At the top of an upright axle, a wave washer preloads the bearings below it. It needs a firm ceiling at a fixed height, and this collar provides it.

The axle ends in a flat shoulder, 7.4 mm across, which is the datum. An M6 thread rises from it; full thread starts 2.7 mm above the shoulder. An M6 locknut, 10 mm across flats, clamps the collar down with about 1,000 N. The washer is 8 mm inside and 14 mm outside, lies directly beneath the shoulder's level and pushes up with 25 N. Nothing here turns, but objectives circle the axle and leave a clear radius of 9 mm. The air is warm and nearly saturated. Make 300 a year.

This is a plain turned ring of stainless 303, and each size has one job.

It is 14 mm across, so that the washer bears on it over its full width. The 6.1 mm bore passes the thread and leaves a ring of 13.8 mm² on the 7.4 mm shoulder. There the nut's 1,000 N makes about 72 MPa, which is safe for this steel; a looser bore would soon eat up that narrow seat.

At 3 mm thick, the collar covers the first 2.7 mm above the shoulder, where the thread isn't complete, and the nut meets full thread. Both faces are flat: the lower one sits on the shoulder and sets the washer's height, so the ring is faced after parting off.

The model, in build123d:

```python
"""Spindle collar."""

import math
from build123d import *

COLLAR_H = 3


def outline(*corners):
    """A closed sketch through corners (a, b), or (a, b, radius) where one is rounded."""
    with BuildSketch() as sketch:
        with BuildLine():
            ends = []
            for k, corner in enumerate(corners):
                here, before, after = (Vector(c[0], c[1]) for c in (corner, corners[k - 1], corners[(k + 1) % len(corners)]))
                radius = corner[2] if len(corner) > 2 else 0
                back, ahead = (before - here).normalized(), (after - here).normalized()
                half = math.acos(max(back.dot(ahead), -1)) / 2
                ends.append((here + back * radius / math.tan(half), here + ahead * radius / math.tan(half)))
                if radius:
                    ThreePointArc(ends[-1][0], here + (back + ahead).normalized() * radius * (1 / math.sin(half) - 1), ends[-1][1])
            for (_, start), (end, _) in zip(ends, ends[1:] + ends[:1]):
                if (end - start).length > 1e-6:
                    Line(start, end)
        make_face()
    return sketch.sketch


def turned(*profile):
    """Revolves a profile of (radius, z) about z."""
    revolve(Plane.XZ * outline(*profile), Axis.Z)


with BuildPart() as collar:  # drawn onto the spindle's shoulder, which sets the wave washer's height
    turned((3.05, 0), (7, 0), (7, COLLAR_H), (3.05, COLLAR_H))

result = collar.part
```
